- Joins the upper end of a spring balancer's barrel to its pivot on a robot's elbow.
- Datum: the pivot axis, where it crosses the barrel's axis at a right angle.
- The barrel's end face is 86 mm from the pivot axis. It is 190.5 mm outside and 165.5 mm inside, with twelve M6 threads on a 177.8 mm circle.
- The pivot's bearing pair is 62 mm outside. It reaches from 20 mm on the arm's side of the barrel's axis to 16 mm on the other.
- A 62 x 7 mm seal lies on the arm's side, at 23 to 30 mm. A cap with a 62 mm spigot and six M6 screws on an 82 mm circle closes the far side, at 30 mm. The cap is 100 mm across and 10 mm thick.
- On the arm's side, from 33 mm on, the pivot is 60 mm thick.
- Pull along the barrel: up to 11.5 kN, repeated every cycle.
- While the balancer is being pinned, two long screws must hold the piston down the barrel against 3.2 kN, clear of the pivot.
- Dusty air; 200 a year.

An eye and a round flange at right angles, joined by a thick web, suit a casting. I use sand-cast ductile iron, which stands the repeated pull, and machine the seats and holes.

The eye is 60 mm wide and about 106 mm across, which leaves 22 mm of iron round the bearing. The seat is bored from the cap's side. A narrow shoulder of 56 mm remains between bearing and seal, and both press against it.

A 44 mm web spreads from the eye into the flange. The flange leaves 18 mm under the heads of twelve M6 screws. They share the pull at 11.5 / 12 = 0.96 kN each. A spigot 4 mm long centres the head in the barrel.

Two M12 threads pass through the flange, 52 mm along the pivot and 45 mm to the side, on opposite corners. Long screws there pass the eye and reach the piston. Once they are out, the open threads would let dust fall into the barrel. So I close each with an M12 x 16 set screw and medium-strength threadlocker, as soon as its long screw is out. The threads are over 23 mm long, so the set screws lie wholly inside them. When the balancer is changed, they come out first, and the long screws take their place.

CAD program (FreeCAD, mm):

```python
"""Balancer head."""

import math
import FreeCAD as App
import Part
from FreeCAD import Vector

DRAFT = 1.5
LEAD = 0.8
PLAY = 0.03
PITCH = {3: 0.5, 4: 0.7, 5: 0.8, 6: 1, 8: 1.25, 10: 1.5, 12: 1.75, 16: 2, 20: 2.5}
CLEAR = {3: 3.4, 4: 4.5, 5: 5.5, 6: 6.6, 8: 9, 10: 11, 12: 13.5, 16: 17.5, 20: 22}
HEAD_SEAT = {6: 11, 10: 17.5, 12: 20, 16: 26}  # counterbores
ROD_BEARING = (35, 62, 36)
EYE_R = 52
EYE_W = 60
EYE_WALL = 10
EYE_LAND = 56
EYE_SEAL_W = 7
CAP_SCREWS = 6
CAP_THREAD = 15
ROD_CAP = (100, 82)
BARREL_D = 190.5
BARREL_WALL = 12.7
BARREL_FROM = 86
BARREL_SCREWS = 12
HEAD_T = 18
BARREL_BORE = 165.5
SPIGOT_L = 4
JACK_SCREWS = [(-52, -45), (52, 45)]  # two long M12 screws pass the trunnion, and hold the piston while the balancer is pinned or changed; at work, M12 x 16 set screws keep dust out

SLOPE = math.tan(math.radians(DRAFT))
X, Z = Vector(1, 0, 0), Vector(0, 0, 1)


def polar(r, angle, at=(0, 0)):
    return at[0] + r * math.cos(math.radians(angle)), at[1] + r * math.sin(math.radians(angle))


def ring(pcd, count, at=(0, 0), start=0):
    return [polar(pcd / 2, start + 360 * k / count, at) for k in range(count)]


def polygon(points):
    """A flat face through corner points."""
    return Part.Face(Part.makePolygon(points + points[:1]))


def boss(r, z0, z1):
    """A cast barrel with draft both ways from the parting."""
    half = (z1 - z0) / 2
    end = r - SLOPE * half
    lower = Part.makeCone(end, r, half, Vector(0, 0, z0))
    upper = Part.makeCone(r, end, half, Vector(0, 0, z0 + half))
    # the seam lies on the side away from the web
    return lower.fuse(upper).rotated(Vector(0, 0, 0), Z, 180)


def web(half, r):
    """A cast plate from the eye into the flange, with draft both ways from its parting and rounded long edges."""
    eye_r, corner_x, corner_y, corner_r = EYE_R - 8, BARREL_FROM - HEAD_T, 50, 10
    # direction of the normal to the side that is tangent to the eye's and the corner's circles
    normal = math.atan2(corner_y, corner_x) + math.acos((eye_r - corner_r) / math.hypot(corner_x, corner_y))

    solid = Part.makeBox(BARREL_FROM - HEAD_T / 2, 200, 2 * half, Vector(0, -100, -half))
    tall = 2 * half
    section = [(-200, -tall), (eye_r - SLOPE * tall, -tall), (eye_r, 0), (eye_r - SLOPE * tall, tall), (-200, tall)]
    for side in (1, -1):
        out = Vector(math.cos(normal), side * math.sin(normal), 0)
        run = Vector(-out.y, out.x, 0)
        face = polygon([out * u + Z * z - run * 200 for u, z in section])
        solid = solid.common(face.extrude(run * 400))

    edges = [e for e in solid.Edges
             if abs(abs(e.CenterOfMass.z) - half) < 1e-4 and abs(e.CenterOfMass.y) > 1]
    return solid.makeFillet(r, edges)


def cutter(kind, at, way, d, depth):
    """A hole from the point at, along way."""
    r = d / 2
    hole = Part.makeCylinder(r, depth, at, way)
    if kind == "tap":
        hole = hole.fuse(Part.makeCylinder(r - PITCH[d] / 2, depth + 3 * PITCH[d], at, way))
    elif kind == "seat" and d > 24:
        hole = hole.fuse(Part.makeCone(r + LEAD, r, LEAD, at, way))
    return hole


def along(points, x):
    """Points drawn about Z, laid about a link's X at the level x."""
    return [Vector(x, b, -a) for a, b in points]


def balancer_head_shell():
    back = BARREL_FROM - HEAD_T - 3
    flange = polygon([Vector(back, -120, 0), Vector(back + 100 * SLOPE, -120, 100), Vector(150, -120, 100),
                      Vector(150, -120, -100), Vector(back + 100 * SLOPE, -120, -100)]).extrude(Vector(0, 240, 0))
    flange = Part.makeCylinder(BARREL_D / 2, BARREL_FROM, Vector(0, 0, 0), X).common(flange)
    spigot = Part.makeCylinder(BARREL_BORE / 2 - PLAY, SPIGOT_L, Vector(BARREL_FROM, 0, 0), X)

    # the eye's barrel, with a fillet all round where it meets the web
    eye = web(22, 6).fuse(boss(EYE_R + 1, -EYE_W / 2, EYE_W / 2))
    meeting = [e for e in eye.Edges
               if e.CenterOfMass.x > 0
               and all(EYE_R < math.hypot(v.X, v.Y) < EYE_R + 1.01 and abs(v.Z) < 22.01 for v in e.Vertexes)]
    eye = eye.makeFillet(6, meeting)

    return flange.multiFuse([spigot, eye]).removeSplitter()


BARREL_PCD = BARREL_D - BARREL_WALL
BARREL_RING = ring(BARREL_PCD, BARREL_SCREWS, start=180 / BARREL_SCREWS)


def make_balancer_head():
    low, high = -EYE_W / 2, EYE_W / 2
    back = BARREL_FROM - HEAD_T - 3

    # the eye: the bearing's seat from its open side, with a cap's screws; a seal's seat and shoulder from the other
    holes = [
        cutter("seat", Vector(0, 0, low), Z, ROD_BEARING[1], EYE_W - EYE_WALL),
        cutter("seat", Vector(0, 0, high), -Z, ROD_BEARING[1], EYE_SEAL_W),
        cutter("seat", Vector(0, 0, high - EYE_SEAL_W), -Z, EYE_LAND, EYE_WALL - EYE_SEAL_W),
    ]
    holes += [cutter("tap", Vector(x, y, low), Z, 6, CAP_THREAD) for x, y in ring(ROD_CAP[1], CAP_SCREWS)]

    # jacks
    holes += [cutter("tap", p, -X, 12, HEAD_T + SPIGOT_L + 7) for p in along(JACK_SCREWS, BARREL_FROM + SPIGOT_L)]

    # barrel
    for p in along(BARREL_RING, back):
        holes.append(cutter("seat", p, X, HEAD_SEAT[6], 3))
        holes.append(cutter("drill", p, X, CLEAR[6], HEAD_T + 3))

    return balancer_head_shell().cut(holes).removeSplitter()


result = make_balancer_head()
Part.show(result)
```
